Two identical gears turn the drive of a floor robot through 90° at equal speed, from a vertical spindle to the wheel axle; with two in each robot, 400,000 are needed a year. Distances run from the point where the axes cross. The spindle's knurled 2 mm end lies between 2.4 and 7.8 mm, where a 3 mm shoulder begins. The axle has a 2.5 mm shoulder at 2.4 mm and is 2 mm and knurled beyond it, and a plastic wall at 8.0 mm can take the axle gear's thrust. A floor lies 4.6 mm below the crossing. The pair runs greased at 210 rpm and carries up to 12 mN·m.

One gear has to fit both shafts, so both of its ends are stops: the toe, 2.4 mm from the crossing, for the axle, and the hub's end at 7.8 mm for the spindle. On the axle that hub end also runs against the wall, with 0.2 mm of play.

Sixteen teeth of module 0.5 give an 8 mm pitch circle. The teeth are trimmed to 8.7 mm outside, which leaves 0.25 mm above the floor. At a mean radius of 3.3 mm the tooth force is 12 / 3.3 = 3.6 N, and the root sees about 11 MPa, which is low for acetal.

The 1.91 mm bore grips the knurl over about 5 mm. Teeth, hub and bore all draw along the axis, so a plain two-part mould makes the gear.

CAD program (CadQuery, mm):

```python
"""Bevel gear. One of a mitre pair, with its apex at the origin."""

import math
import cadquery as cq

DRAFT = 1  # degrees on walls and bosses
SHAFT_D = 2
BITE = 0.09
PRESS_BORE = SHAFT_D - BITE
LEAD_IN = 0.3
MODULE, PRESSURE, BACKLASH = 0.5, 20, 0.07
BEVEL_TEETH = 16
BEVEL_TOE, BEVEL_HEEL, BEVEL_BACK, BEVEL_HUB_D = 2.4, 4.2, 7.8, 5.2  # from the apex; the hub's diameter


def polar(radius, angle):
    return radius * math.cos(math.radians(angle)), radius * math.sin(math.radians(angle))


def lean(height, angle=DRAFT):
    """What a drafted wall moves sideways over that height."""
    return abs(height) * math.tan(math.radians(angle))


def spun(points):
    """A section (radius, height) turned about z."""
    return cq.Workplane("XZ").polyline(points).close().revolve(360, (0, 0, 0), (0, 1, 0))


def post(d, z0, z1, draft=DRAFT):
    """Rooted at z0, with diameter d at its free end z1."""
    return spun([(0, z0), (d / 2 + lean(z1 - z0, draft), z0), (d / 2, z1), (0, z1)])


def bore(d, z0, z1, lead=LEAD_IN):
    """A hole with a lead-in at its mouth z0."""
    inward = math.copysign(lead, z1 - z0)
    return spun([(0, z0), (d / 2 + lead, z0), (d / 2, z0 + inward), (d / 2, z1), (0, z1)])


def flank(teeth):
    """Radius and half angle of an involute tooth at its root, in the middle of its flank and at its tip."""
    pitch = MODULE * teeth / 2
    base = pitch * math.cos(math.radians(PRESSURE))
    involute = lambda r: math.tan(a := math.acos(min(base / r, 1))) - a
    half = lambda r: (math.pi * MODULE - BACKLASH) / 4 / pitch + involute(pitch) - involute(r)
    return [(r, half(r)) for r in (pitch - 1.25 * MODULE, pitch, pitch + MODULE)]


def toothed(teeth, points, z):
    """A wheel's outline at height z through three (radius, half angle) points of a flank, with a tooth on +x."""
    root, root_angle = points[0]
    wheel = cq.Workplane("XY", origin=(0, 0, z)).moveTo(*polar(root, -math.degrees(root_angle)))
    for k in range(teeth):
        rise, fall, following = (
            [polar(r, 360 * n / teeth + side * math.degrees(a)) for r, a in points]
            for n, side in ((k, -1), (k, 1), (k + 1, -1))
        )
        wheel = wheel.threePointArc(rise[1], rise[2]).lineTo(*fall[2]).threePointArc(fall[1], fall[0])
        if k < teeth - 1:
            wheel = wheel.lineTo(*following[0])
    return wheel.close().val()


back = MODULE * BEVEL_TEETH / math.sqrt(2)  # length of the back cone, on which the teeth are involute
slopes = [((r / (2 * back - r)), a * math.sqrt(2)) for r, a in flank(BEVEL_TEETH * math.sqrt(2))]
sections = [toothed(BEVEL_TEETH, [(z * slope, a) for slope, a in slopes], z) for z in (BEVEL_TOE, BEVEL_HEEL)]

result = (
    cq.Workplane(obj=cq.Solid.makeLoft(sections, True))
    .intersect(cq.Workplane("XY").circle(MODULE * (BEVEL_TEETH + math.sqrt(2)) / 2).extrude(BEVEL_BACK))
    .union(post(BEVEL_HUB_D, BEVEL_HEEL, BEVEL_BACK))
    .cut(bore(PRESS_BORE, BEVEL_BACK, BEVEL_TOE))
)
```
